Two of a small quadcopter's four rotors turn anticlockwise, seen from above. This is their propeller; the maker needs 400,000 a year.

- Lift: 9 g at 26,000 rpm for no more than 0.45 mN·m. Top speed 33,000 rpm.
- Datum: the motor axis, at the top of the motor pod. The plain 0.8 mm shaft ends 3.9 mm above it; pushing a propeller on can press the motor and its shaft 0.2 mm down. The hub may enter the pod's 4.4 mm opening by no more than 0.4 mm.
- The nearest rotor's axis is 48 mm away.
- With the craft folded, two propellers lie parallel at one height, axes 14.2 mm apart, at 18° to the line between them. They must not touch. The front one's inward blade then lies over the canopy, which it must not touch either: below the blade's lower edge, 12 mm from the axis, the canopy rises to 1.54 mm above the datum.
- The user pushes it on and pulls it off by hand. It will hit walls and furniture.
- The moulds fill no wall under 0.8 mm and no edge under 0.3 mm.

A large disc needs the least power, so I go close to the neighbour: 42 mm across leaves 6 mm between discs. Lifting 9 g (0.088 N) with that area takes ideally 0.45 W. The shaft may give 0.45 mN·m at 26,000 rpm, or 1.2 W, so the blade needs only about 37% efficiency. A thrust test must confirm it.

The blade angle falls from 30° near the root to 16° at the tip. Seen from above the blade is at most 5.2 mm wide; folded blades lie 4.4 mm apart between centre lines and, being staggered, clear by about 0.2 mm. The canopy sets the blades' height, 3.3 mm up the hub. At 2.8 mm the front blade's lower edge would lie 1.52 mm above the datum, 0.02 mm too low for the canopy, and the 4.0 mm bore lets the hub sink 0.1 mm further and the motor can give 0.2 mm. At 3.3 mm the edge lies 2.02 mm above the datum; less the 0.3 mm, that leaves it about 0.18 mm clear. The clockwise propeller folds over the canopy in the same way, so I ask its designer to raise its blades by the same 0.5 mm, to 3.3 mm. The section is arched by 6% of its chord and 0.8 mm thick in the middle, which is as thin as the moulds fill. The edges measure 0.35 mm upright, which gives 0.3 mm square to the blade where it stands at 30°; 0.3 mm upright would leave only 0.26 mm there, too thin for the moulds to fill.

I injection mould it in polypropylene, which bends in a collision where a stiffer plastic would chip. The 0.78 mm bore grips the shaft by 0.02 mm, with no screw or glue.

The part in CadQuery (millimetres):

```python
"""Propeller CCW, about the z axis. The datum, the top of the motor pod, lies at z = 24.9."""

import math
import cadquery as cq

GAP, LEAD = 0.1, 0.3  # the hub's taper, and the room past the shaft's end; lead-in chamfer
SHAFT_TOP = 28.8
HUB_BORE = 0.78  # on a ground core pin, 0.005 either way
HUB_R, HUB_LOW, HUB_TOP, BLADE_Z = 1.65, 24.9, 30, 28.2  # the blades' height keeps them off the canopy when folded
BLADE_CAMBER = 0.06  # as a share of the chord: the back is arched, the face slightly hollow
BLADE_T, BLADE_LAND = 0.8, 0.35  # thickness in the middle, square to the blade; at both edges, measured upright, which leaves 0.3 square to the blade at 30 degrees
BLADE_ROWS = [(0.9, 1.0, 24), (3, 1.25, 30), (6, 1.95, 29), (9, 2.45, 26), (12, 2.6, 23), (15, 2.45, 20), (17.5, 2.0, 18), (19.5, 1.35, 17), (20.5, 0.8, 16), (21, 0.3, 16)]


def slope(degrees):
    return math.tan(math.radians(degrees))


def bore(d, z0, z1, lead):
    """A hole's tool, d across from its mouth at z0 up to z1."""
    return (
        cq.Workplane("XZ")
        .polyline([(0, z0), (d / 2 + lead, z0), (d / 2, z0 + lead), (d / 2, z1), (0, z1)])
        .close()
        .revolve(360, (0, 0), (0, 1))
    )


def blade_camber(half, angle):
    """How far the middle of a section stands above its chord, measured upright."""
    return BLADE_CAMBER * 2 * half / math.cos(math.radians(angle)) ** 2


def blade():
    """Along +x, for a propeller that turns anticlockwise: a cambered section that tapers to both edges."""
    sections = []
    for r, half, angle in BLADE_ROWS:
        lift, land, camber = half * slope(angle), BLADE_LAND / 2, blade_camber(half, angle)
        belly = (BLADE_T / 2 / math.cos(math.radians(angle)) - land) * min(half / 1.2, 1)
        section = (
            cq.Workplane("YZ", origin=(r, 0, BLADE_Z))
            .moveTo(-half, land - lift)
            .threePointArc((0, land + belly + camber), (half, land + lift))
            .lineTo(half, lift - land)
            .threePointArc((0, camber - land - belly), (-half, -lift - land))
            .close()
        )
        sections.append(section.val())
    return cq.Workplane(obj=cq.Solid.makeLoft(sections))


one = blade()
hub = (
    cq.Workplane("XZ")
    .moveTo(0, HUB_LOW)
    .lineTo(0, HUB_TOP)
    .lineTo(0.6, HUB_TOP)
    .radiusArc((HUB_R - GAP, HUB_TOP - 1), 1.1)
    .lineTo(HUB_R, BLADE_Z)
    .lineTo(HUB_R - GAP, HUB_LOW)
    .close()
    .revolve(360, (0, 0), (0, 1))
)

result = (
    hub
    .union(one)
    .union(one.rotate((0, 0, 0), (0, 0, 1), 180))
    .cut(bore(HUB_BORE, HUB_LOW, SHAFT_TOP + GAP, LEAD))
)
```
